- Guides and seals a press ram where it leaves the barrel, centres the cylinder in the press, and stops the ram at both ends.
- Datum: the barrel's front face, z = 0, z outward.
- Barrel: register 91 mm, 8 mm deep. Front flange on it, 35 mm thick: 80 mm bore, with a pocket 96.5 mm wide and 6 mm deep on the barrel's side.
- Press crown beyond the flange: 80 mm bore.
- Ram 50 mm; bush 50 x 55 x 60 mm; wiper 50 x 58 x 7 mm at the outer end.
- Front stop: a carrier 70 mm across must stop at z 0, after touching a buffer (64 x 56 x 6 mm) 1.5 mm earlier.
- Rear stop: a yoke must land on the outer end at z 101.
- Either stop may take 30 kN.
- Oil mist and dust. 200 a year.

The sleeve joins five fits on one axis, so it is turned from hollow C45 bar. The bush's seat and the flange's pilot are cut in one chucking.

Toward the barrel a 90.96 mm spigot enters the register. Its 72 mm mouth lets the carrier in as far as z 0. There a steel ring stops it, with the buffer's recess, 4.5 mm deep, just inside. The 30 kN then goes through a 96 mm collar into the flange's pocket, not into the press fit.

The sleeve is 80.06 mm where it is pressed into the flange and 79.96 mm beyond, to enter the crown. The collar stands 0.2 mm off the barrel, so the flange seats first. If the rear stop ever moved the press fit, the collar would land on the barrel.

Inside, the 55 mm bush seat and the 58 mm wiper seat fill the outer 68 mm. Behind them a 51 mm throat clears the ram. The part is chrome-plated.

The model, in CadQuery:

```python
"""Nose sleeve."""

import cadquery as cq

HEAD_ROOM = {4: 4.5, 5: 5.5, 6: 6.5, 8: 8.5}  # counterbore depth
LEAD = 0.5  # lead-in chamfer of bores, spigots and dowel holes
EDGE = 1  # chamfer of visible edges
PILOT_PLAY = 0.04  # off each spigot
CLAMP_GAP = 0.5  # under a cover, so that its spigot clamps before its face seats
STROKE, REAR_OVERTRAVEL, FRONT_OVERTRAVEL = 200, 1.5, 8  # to the buffers; a quick stop from full speed takes 3
BOX_H = 47
COVER_T = 6
PLATE_T = 10
PLATE_Z = COVER_T + BOX_H
DECK_Z = PLATE_Z + PLATE_T
REGISTER = 91
REGISTER_H = 7
HOUSING_H = 45
HOUSING_FLOOR = 8
BEARING_W = 15
BEARINGS = 4
COVER_SPIGOT_H = 2.5
BEARING_COVER_T = 11
BUFFER_T = 6
BUFFER_POCKET = 64.2
BUFFER_SUNK = 2
BUFFER_GIVE = BUFFER_T / 4  # then steel meets steel: the carrier the nose, or the yoke the nose
BEARING_Z = DECK_Z + HOUSING_FLOOR
COLLAR_Z = BEARING_Z + BEARINGS * BEARING_W
BEARING_COVER_Z = COLLAR_Z + COVER_SPIGOT_H
REAR_BUFFER_Z = BEARING_COVER_Z + BEARING_COVER_T - BUFFER_SUNK
BARREL_L, BARREL_Z = 360, DECK_Z + HOUSING_H
FLANGE_T = 35
FLANGE_Z = BARREL_Z + BARREL_L
NOSE_D, NOSE_H = 80, 101
NOSE_COLLAR = 96
NOSE_COLLAR_H = 6
NOSE_THROAT = 51
NOSE_PRESS, COLLAR_GAP = 0.06, 0.2  # pressed into the flange up to its collar, which stands clear of the barrel
BUSH_D, BUSH_L, WIPER_D, WIPER_H = 55, 60, 58, 8  # ISO 3547 bush
BUSH_SEAT = NOSE_H - WIPER_H - BUSH_L
NUT_L = 79
NUT_CAP_T = 10
NUT_CAP_SPIGOT_H = 2.5
CARRIER_WAIST = 70
NUT_POCKET = NUT_L + NUT_CAP_SPIGOT_H - CLAMP_GAP
RAM_PILOT = 4
CARRIER_WALL = 7.5
CARRIER_WALL_Z = NUT_POCKET + HEAD_ROOM[5]
RAM_SEAT = CARRIER_WALL_Z + CARRIER_WALL
CARRIER_L = RAM_SEAT + RAM_PILOT
NUT_CAP_Z = REAR_BUFFER_Z + BUFFER_T + REAR_OVERTRAVEL + NUT_CAP_T
CARRIER_Z = NUT_CAP_Z + CLAMP_GAP
FRONT_BUFFER_Z = CARRIER_Z + CARRIER_L + STROKE + FRONT_OVERTRAVEL


def corners(points):
    """(diameter, z) points of a turned outline, with a chamfer cut at each point that has a third number."""
    out = []
    for k, (d, z, *size) in enumerate(points):
        if not size:
            out.append((d, z))
            continue
        for other in (points[k - 1], points[(k + 1) % len(points)]):
            way = cq.Vector(other[0] / 2 - d / 2, other[1] - z, 0).normalized() * size[0]
            out.append((d + 2 * way.x, z + way.y))
    return out


def half_section(*points):
    return cq.Workplane("XZ").polyline([(d / 2, z) for d, z in corners(points)]).close()


NOSE_FLOOR = FRONT_BUFFER_Z + BUFFER_T - FLANGE_Z
NOSE_STOP, NOSE_MOUTH = NOSE_FLOOR - BUFFER_T + BUFFER_GIVE, CARRIER_WAIST + 2  # the face that stops the carrier
NOSE_OUTSIDE = [(REGISTER - PILOT_PLAY, -REGISTER_H, LEAD), (REGISTER - PILOT_PLAY, COLLAR_GAP), (NOSE_COLLAR, COLLAR_GAP, LEAD), (NOSE_COLLAR, NOSE_COLLAR_H, EDGE),
                (NOSE_D + NOSE_PRESS, NOSE_COLLAR_H), (NOSE_D + NOSE_PRESS, FLANGE_T - 2 * EDGE), (NOSE_D - PILOT_PLAY, FLANGE_T - EDGE), (NOSE_D - PILOT_PLAY, NOSE_H, EDGE)]
NOSE_INSIDE = [(WIPER_D, NOSE_H, LEAD), (WIPER_D, NOSE_H - WIPER_H), (BUSH_D, NOSE_H - WIPER_H, LEAD), (BUSH_D, BUSH_SEAT), (NOSE_THROAT, BUSH_SEAT), (NOSE_THROAT, NOSE_FLOOR, LEAD),
               (BUFFER_POCKET, NOSE_FLOOR), (BUFFER_POCKET, NOSE_STOP, 0.3), (NOSE_MOUTH, NOSE_STOP), (NOSE_MOUTH, -REGISTER_H, EDGE)]

nose = half_section(*NOSE_OUTSIDE, *NOSE_INSIDE).revolve(360, (0, 0, 0), (0, 1, 0))

result = nose
```
